- Base of a lifting column on a measuring deck. Datum: ball-screw axis at deck top; x right, y rear, mm.
- Two 16 mm guide rods at x ±40 start 10 above the deck; M6 threads in their ends. Their buffers stand 20 above the deck.
- Screw support: 36 diameter body reaching 17 up; flange below the plate, four screws M4 on a 44 circle, at 45°.
- Nut: at its lowest, screw heads within 48 diameter come down to 19.25.
- Deck: M6 threads at (±46, −30) and (±46, 32); 5 mm pins at (±30, −30), 8 proud.
- Sensor rail: 30 wide, front face at y 49, one M4 screw 10 up.
- Covers: 115 apart inside, rear one at y 57.5; M4 screws at x ±30 and ±46, 10 up.
- Leads pass at (20, 38), through 12 mm.
- Nothing forward of y −42.
- Load: up to 1,800 N between screw and rods if the lift jams upward.
- 100 a year.

Rods and screw must stand parallel, or the lift binds. Their seats and the round dowel hole are therefore milled in one set-up, in a 20 mm plate of 6061 that needs no casting.

- **Rod seats:** 16 mm in diameter and 10 mm deep. The M6 heads are sunk from below so that the plate lies flat on the deck, which leaves a 3.5 mm web. A jam pulls up to 900 N on each rod: 900/(π × 10 × 3.5) = 8.2 N/mm² in shear, which is low.
- **Dowels:** one round hole places the column. The other pin enters a slot 9 × 5.05 mm, which fixes the angle but takes up scatter in the pins' distance.
- **Pocket:** 50 mm across and 3 mm deep. The nut's screw heads dip 0.75 mm below the plate's top and would otherwise strike it.
- **Outline:** 114.4 × 99 mm, 0.3 mm clear of each side cover. A rear notch 42 mm wide and 8.5 mm deep takes the sensor rail inside the cover.

The model, in build123d:

```python
"""Foot plate. One dowel places it, in a reamed hole; the other sets its angle, in a slot that takes up the scatter of their distance."""

from math import cos, radians, sin
from build123d import *

PITCH = {3: 0.5, 4: 0.7, 5: 0.8, 6: 1, 8: 1.25}
TAP_DRILL = {3: 2.5, 4: 3.3, 5: 4.2, 6: 5, 8: 6.8}
CLEARANCE = {3: 3.4, 4: 4.5, 5: 5.5, 6: 6.6, 8: 9}
COUNTERBORE = {3: (6.5, 4.5), 4: (7.5, 4.5), 5: (9.5, 5.5), 6: (11, 6.5), 8: (15, 8.5)}
SLIP = 0.05
SHEET = 1.5
COLUMN_W = 118
ROD_SPAN = 80
COLUMN_INNER = COLUMN_W / 2 - SHEET
END_PLATE_T = 20
END_PLATE_FRONT = -41.5
COVER_SCREW_X = (30, 46)
COLUMN_SCREWS = [(x, y) for x in (-46, 46) for y in (-30, 32)]
COLUMN_DOWELS, DOWEL_D, DOWEL_L = [(-30, -30), (30, -30)], 5, 16
DOWEL_SLOT, DOWEL_SLOT_DEEP = (9, DOWEL_D + SLIP), DOWEL_L / 2 + 1  # in the foot plate, along the line of the dowels
CABLE_HOLE_AT, CABLE_HOLE_D = (20, 38), 12
RODS = [(-ROD_SPAN / 2, 0), (ROD_SPAN / 2, 0)]
ROD_D = 16
ROD_SEAT = 10
NUT_ROOM_D = 50
SUPPORT_D = 36
SUPPORT_L = 17
SUPPORT_PCD = 44
RAIL_Y = 49
RAIL_NOTCH = 42
UP = (0, 0, 1)
DOWN = (0, 0, -1)
REAR = (0, 1, 0)
UNDER = (Align.CENTER, Align.CENTER, Align.MAX)


def facing(way, *points):
    """Places on a face that looks that way."""
    return [Plane(point, (0, 1, 0) if way[0] else (1, 0, 0), way).location for point in points]


def level(z, points, way=UP):
    """Places of a plan pattern at one height."""
    return facing(way, *[(x, y, z) for x, y in points])


def circle_of(pcd, count, start=0):
    return [(pcd / 2 * cos(radians(start + 360 * k / count)), pcd / 2 * sin(radians(start + 360 * k / count))) for k in range(count)]


def drill(places, diameter, depth):
    with Locations(*places):
        Cylinder(diameter / 2, depth, align=UNDER, mode=Mode.SUBTRACT)


def tap_blind(places, size, depth):
    """A thread, with its core hole two pitches deeper."""
    drill(places, TAP_DRILL[size], depth + 2 * PITCH[size])
    drill(places, size, depth)


def counterbore(places, size, depth):
    drill(places, CLEARANCE[size], depth)
    drill(places, *COUNTERBORE[size])


def end_plate():
    """Blank of the plate: notch for the sensor rail, threads for rail and covers."""
    with BuildPart() as plate:
        with BuildSketch() as outline:
            with Locations((0, END_PLATE_FRONT)):
                Rectangle(2 * COLUMN_INNER - 0.6, COLUMN_INNER - END_PLATE_FRONT, align=(Align.CENTER, Align.MIN))
            fillet(outline.vertices(), 3)
            with Locations((0, COLUMN_INNER)):
                RectangleRounded(RAIL_NOTCH, 2 * (COLUMN_INNER - RAIL_Y), 5.5, mode=Mode.SUBTRACT)
        extrude(amount=END_PLATE_T)
        tap_blind(level(END_PLATE_T / 2, [(side * x, COLUMN_INNER) for x in COVER_SCREW_X for side in (-1, 1)] + [(0, RAIL_Y)], REAR), 4, 9)
    return plate.part


with BuildPart() as plate:
    add(end_plate())
    with Locations((0, 0, END_PLATE_T)):
        drill([(0, 0)], SUPPORT_D, END_PLATE_T)  # FK12 mount
        drill([(0, 0)], NUT_ROOM_D, END_PLATE_T - SUPPORT_L)  # clears the ball nut's screws
        drill(RODS, ROD_D, ROD_SEAT)
        drill([CABLE_HOLE_AT], CABLE_HOLE_D, END_PLATE_T)
        drill(COLUMN_DOWELS[:1], DOWEL_D, END_PLATE_T)
        counterbore(COLUMN_SCREWS, 6, END_PLATE_T)
    with BuildSketch(), Locations(COLUMN_DOWELS[1]):
        SlotOverall(*DOWEL_SLOT)
    extrude(amount=DOWEL_SLOT_DEEP, mode=Mode.SUBTRACT)
    counterbore(level(0, RODS, DOWN), 6, END_PLATE_T)
    tap_blind(level(0, circle_of(SUPPORT_PCD, 4, 45), DOWN), 4, 12)

result = plate.part
```
